Our satellite antenna has to stand on the plastic lid of a small survey boat, and its cable must go down through the middle into the dry.

All heights are from the lid's outer face. The lid is 2.4 mm thick, with a flat 66 mm across and a 20.5 mm hole. A gasket 48 mm across, squeezed to 0.8 mm, lies on top. Inside are a 2 mm backing washer and an M20 x 1.5 nut 10 mm high.

The antenna's foot is 62 mm across and sits on a second 0.8 mm gasket. Its 5/8-11 UNC socket is 22 mm deep, and a 3 mm lead leaves at its centre. The antenna rises 63 mm above its foot.

Someone will push it sideways at the top with 100 N. Expect salt spray and sun. Thirty a year.

Everything here is round and on one axis, so the post is turned from 6061-T6 bar and anodised against the spray.

A flange 62 mm across and 10 mm thick matches the antenna's foot and covers the lid's gasket. Below it, an M20 x 1.5 spigot 18 mm long passes gasket, lid, washer and nut, which take 15.2 mm. Its thread stops 3 mm short of the flange in a relief, so the flange can pull right down.

The 5/8-11 stud is 21 mm long, 1 mm short of the socket with no gasket counted, so the foot seats before the stud bottoms. A 9 mm bore takes the lead. The weakest section is the stud's neck, 12.7 mm across: 100 N at 64 mm gives 43 MPa, well under the alloy's yield.

The part in build123d (millimetres):

```python
"""Antenna post. +Z is up, from the flange's underside, which lies 0.8 mm above the lid's outer face."""

from build123d import *

POST_D = 62
POST_H = 10
FOOT_THREAD = 20
FOOT_SPIGOT = 18
CABLE_BORE = 9
STUD_D = 15.875
STUD_LENGTH = 21


def half_section(points):
    """The (r, z) outline of a round piece; a third number is the radius of the arc that arrives there."""
    with BuildSketch(Plane.XZ) as section:
        with BuildLine():
            for a, b in zip(points, points[1:] + points[:1]):
                RadiusArc(a[:2], b[:2], b[2]) if len(b) > 2 else Line(a[:2], b[:2])
        make_face()
    return section.sketch


POST_OUTSIDE = [
    (FOOT_THREAD / 2 - 1, -FOOT_SPIGOT), (FOOT_THREAD / 2, 1 - FOOT_SPIGOT), (FOOT_THREAD / 2, -3), (FOOT_THREAD / 2 - 1.2, -3), (FOOT_THREAD / 2 - 1.2, 0),
    (POST_D / 2 - 0.5, 0), (POST_D / 2, 0.5), (POST_D / 2, POST_H - 1), (POST_D / 2 - 1, POST_H),
    (STUD_D / 2 - 1.6, POST_H), (STUD_D / 2 - 1.6, POST_H + 4), (STUD_D / 2, POST_H + 4), (STUD_D / 2, POST_H + STUD_LENGTH - 1.5), (STUD_D / 2 - 1.5, POST_H + STUD_LENGTH),
]

with BuildPart() as post:
    revolve(half_section([(0, -FOOT_SPIGOT), *POST_OUTSIDE, (0, POST_H + STUD_LENGTH)]), Axis.Z)
    Hole(CABLE_BORE / 2)

result = post.part
```
